- Moving half of a quadcopter's fold joint: it holds the arm tube and turns from 5° above level to 90° down.
- Datum: pivot axis, x outward, z up. The pin is 3.96 mm; the fixed cheeks are 15 mm apart and end 6 mm from the pivot.
- Fixed stop: a sill with its top at z = -9.8 mm, from x = -13.5 to -9, and its front at x = -9.
- A 3.95 mm bar crosses at z = 6.7, sprung outward with 2 to 3 N and free from x = -23.1 to -7.5. It must lock the arm at both ends of its swing, without slack when spread.
- Tube: 16 mm outside, +0/-0.05, replaceable by the owner. Three 2.5 mm leads leave through it.
- Thrust: 18 N upward, 113.5 mm from the pivot.
- Outdoors; 6,000 a year.

One piece must grip the tube, turn, stop and lock, all true to the pivot. I turn it from 6061-T6 bar, mill the lugs and anodise it.

Two 3.5 mm lugs, 14.8 mm over the outside, run between the cheeks; the leads pass in the 7.8 mm between them. Their feet are cut at 5°, so they lie flat on the sill when the arm is spread. The bar then slides at least 0.1 mm free over a ledge and seats on a taper, 8° to the ledge and 13° to the bar's path, which takes up the slack. Folded, the 19 mm sleeve meets the sill's front, and an 85° hook lies over the bar.

The shoulder starts 6.25 mm out and clears the cheeks. The tube sits 19.5 mm deep in a 16.03 mm bore. A 2 mm cross hole shows that it is at least 12.5 mm in, but not the last 7 mm: for those, mark the tube 19.5 mm from its end and push it in up to the mark. A 1 mm slit, ending in a 3 mm relief hole, lets one M2.5 screw close the sleeve.

CAD program (CadQuery, mm):

```python
"""Arm socket, drawn with the arm level. The origin is on the tube's axis, 0.5 mm above the pivot."""

from math import cos, radians, sin, tan
import cadquery as cq

M25 = 2.5
M25_CLEAR = 2.8
LEAD_IN = 0.3
PIVOT_HOLE = 4
DIHEDRAL = 5
CORNER_ROUND = 1.6
SILL_TOP = -9.8
LOCK_Z = 6.7
BAR_D = 3.95
BAR_SPREAD = -12  # the bar at home over a spread arm's lugs
AXIS_RISE = 0.5
SLEEVE_D, SLEEVE_BORE = 19, 16.03
SHOULDER = 6.25  # clears the cheeks all the way round
SOCKET_FLOOR, SOCKET_MOUTH, SOCKET_LEAD_WAY = 9, 28.5, 7.5  # floor and way for the motor leads
SEAM_X, SEAM_W, SEAM_DEEP = 8.5, 0.6, 0.3
LUG_OUTSIDE, LUG_INSIDE, LUG_LEAD_IN = 14.8, 7.8, 0.5
LUG_TOP, LUG_UNDER, TAIL, TAIL_STEP = 8.3, -6.2, -13.3, -5.5  # the lugs' outline is measured from the pivot
TAIL_KNEE, CAM_ROUND, HEEL_X, HEEL_ROUND, TIP_ROUND, SEAT_ROUND = -3, 6, -11.8, 1, 0.3, 2.55
TAIL_ROOT = -7.5  # up to here the lugs' corners are turned with the sleeve
LEDGE_GAP, RAMP, RAMP_H = 0.07, 8, 0.4  # the bar passes free over the ledge and seats on a slight taper, which takes up the arm's play
HOOK = 85  # the flank that lies over a folded arm's bar, too square to cam it out even when greased
HOOK_SEAT = 40  # how far round the hook's root the bar rests
WITNESS_X, WITNESS_D = 17, 2
EAR_R, EAR_OUT, EAR_W, EAR_SPOT = 3, 11.3, 8, 5
SLIT_W, SLIT_ARC, SLIT_OUT, SLIT_END = 1, 12.5, 19.5, 20.5
RELIEF_X, RELIEF_D = 14.3, 3  # the slit ends in this hole
SEAT_PLAY = SEAT_ROUND - BAR_D / 2
EAR_X = SOCKET_MOUTH - EAR_R


def sleeve_with_ear(root):
    """Across a clamping sleeve; the ear points to -z and has fillets of radius root."""
    return (
        cq.Workplane("YZ", origin=(EAR_X - EAR_R, 0, 0))
        .circle(SLEEVE_D / 2)
        .extrude(2 * EAR_R)
        .moveTo(0, -(EAR_OUT + EAR_R) / 2)
        .rect(EAR_W, EAR_OUT + EAR_R)
        .extrude(2 * EAR_R)
        .edges("|X")
        .filter(lambda e: -EAR_OUT < e.Center().z < -EAR_W / 2)
        .fillet(root)
    )


def lug_seats():
    """Where the ledge meets its ramp, where the lug's underside meets its hook, and the hook's tip."""
    turn = radians(DIHEDRAL)
    bar_x = BAR_SPREAD * cos(turn) + LOCK_Z * sin(turn)
    bar_z = LOCK_Z * cos(turn) - BAR_SPREAD * sin(turn)
    ramp = bar_x + BAR_D / 2 * tan(radians(RAMP / 2)) - LEDGE_GAP / tan(radians(RAMP)), bar_z - BAR_D / 2 - LEDGE_GAP
    hook = -LOCK_Z + SEAT_PLAY * sin(radians(HOOK_SEAT)) - SEAT_ROUND * tan(radians(HOOK / 2)), LUG_UNDER
    flank = (LUG_UNDER - foot_z(hook[0])) * cos(radians(DIHEDRAL)) / sin(radians(HOOK + DIHEDRAL))
    return ramp, hook, (hook[0] - flank * cos(radians(HOOK)), LUG_UNDER - flank * sin(radians(HOOK)))


def foot_z(x):
    """The lug's foot lies flat on the sill when the arm is spread."""
    return SILL_TOP / cos(radians(DIHEDRAL)) - x * tan(radians(DIHEDRAL))


def lug_block():
    """A lug from the side. Spread, its tail lies between the sill and the bar; folded, its hook lies over the bar; in between, the bar rides on its heel."""
    ramp, hook, toe = lug_seats()
    tip, knee, heel, root, crest = (TAIL, ramp[1]), (TAIL, TAIL_KNEE), (HEEL_X, foot_z(HEEL_X)), (SHOULDER, LUG_UNDER), (TAIL_STEP, LUG_TOP)
    ridge, rim = (ramp[0] + RAMP_H / tan(radians(RAMP)), ramp[1] + RAMP_H), -AXIS_RISE - SLEEVE_D / 2
    block = (
        cq.Workplane("XZ", origin=(0, LUG_OUTSIDE / 2, -AXIS_RISE))
        .polyline([ridge, ramp, tip, knee, heel, toe, hook, root, (SHOULDER, rim), (SOCKET_FLOOR, rim), (SOCKET_FLOOR, LUG_TOP), crest])
        .radiusArc(ridge, SEAT_ROUND)
        .close()
        .extrude(LUG_OUTSIDE)
    )
    for radius, corners in ((SEAT_ROUND, (ramp, hook, root)), (TIP_ROUND, (ridge, tip, toe, crest)), (CAM_ROUND, (knee,)), (HEEL_ROUND, (heel,))):
        edges = [
            block.edges("|Y").edges(cq.selectors.NearestToPointSelector((x, 0, z - AXIS_RISE))).val()
            for x, z in corners
        ]
        block = block.newObject(edges).fillet(radius)
    return block


# lugs
socket = lug_block().cut(cq.Workplane().box(2 * SOCKET_MOUTH, LUG_INSIDE, 2 * SOCKET_MOUTH))
socket = socket.cut(
    cq.Workplane("YZ", origin=(TAIL_ROOT, 0, 0)).circle(SLEEVE_D).circle(SLEEVE_D / 2).extrude(SOCKET_MOUTH)
)
socket = socket.cut(
    cq.Workplane()
    .pushPoints([(TAIL, LUG_OUTSIDE / 2), (TAIL, -LUG_OUTSIDE / 2)])
    .polygon(4, 2 * LUG_LEAD_IN)
    .extrude(SLEEVE_D, both=True)
)

# sleeve and its ear
socket = socket.union(
    cq.Workplane("YZ", origin=(SHOULDER, 0, 0)).circle(SLEEVE_D / 2).extrude(SOCKET_MOUTH - SHOULDER)
)
socket = socket.union(sleeve_with_ear(CORNER_ROUND))
ear_end = cq.Workplane("XZ").moveTo(EAR_X, -EAR_OUT).circle(EAR_R).extrude(2 * EAR_W, both=True)
socket = socket.cut(
    cq.Workplane("XZ")
    .moveTo(EAR_X, -EAR_OUT - EAR_R)
    .rect(4 * EAR_R, 2 * EAR_R)
    .extrude(EAR_W, both=True)
    .cut(ear_end)
)

# bore and seam
bore = SLEEVE_BORE / 2
socket = socket.cut(
    cq.Workplane()
    .polyline([(0, 0), (SOCKET_MOUTH, 0), (SOCKET_MOUTH, bore + LEAD_IN), (SOCKET_MOUTH - LEAD_IN, bore), (SOCKET_FLOOR, bore), (SOCKET_FLOOR, SOCKET_LEAD_WAY / 2), (0, SOCKET_LEAD_WAY / 2)])
    .close()
    .revolve(360, (0, 0, 0), (1, 0, 0))
)
socket = socket.cut(
    cq.Workplane()
    .moveTo(SEAM_X, SLEEVE_D / 2)
    .rect(SEAM_W, 2 * SEAM_DEEP)
    .revolve(360, (0, 0, 0), (1, 0, 0))
)

# slit
socket = socket.cut(
    cq.Workplane("XZ")
    .moveTo(SOCKET_MOUTH, -SLIT_OUT)
    .slot2D(2 * (SOCKET_MOUTH - SLIT_END) + 2 * SLIT_ARC, 2 * SLIT_ARC)
    .extrude(SLIT_W / 2, both=True)
)
socket = socket.cut(cq.Workplane().moveTo(RELIEF_X, 0).circle(RELIEF_D / 2).extrude(-SLEEVE_D))

# pivot, witness and screw holes
socket = socket.cut(
    cq.Workplane("XZ")
    .moveTo(0, -AXIS_RISE)
    .circle(PIVOT_HOLE / 2)
    .moveTo(WITNESS_X, 0)
    .circle(WITNESS_D / 2)
    .moveTo(EAR_X, -EAR_OUT)
    .circle(M25 / 2)
    .extrude(SLEEVE_D, both=True)
)
socket = socket.cut(cq.Workplane("XZ").moveTo(EAR_X, -EAR_OUT).circle(M25_CLEAR / 2).extrude(EAR_W / 2))
socket = socket.cut(
    cq.Workplane("XZ", origin=(0, -EAR_W / 2, 0)).moveTo(EAR_X, -EAR_OUT).circle(EAR_SPOT / 2).extrude(EAR_W / 2)
)

result = socket
```
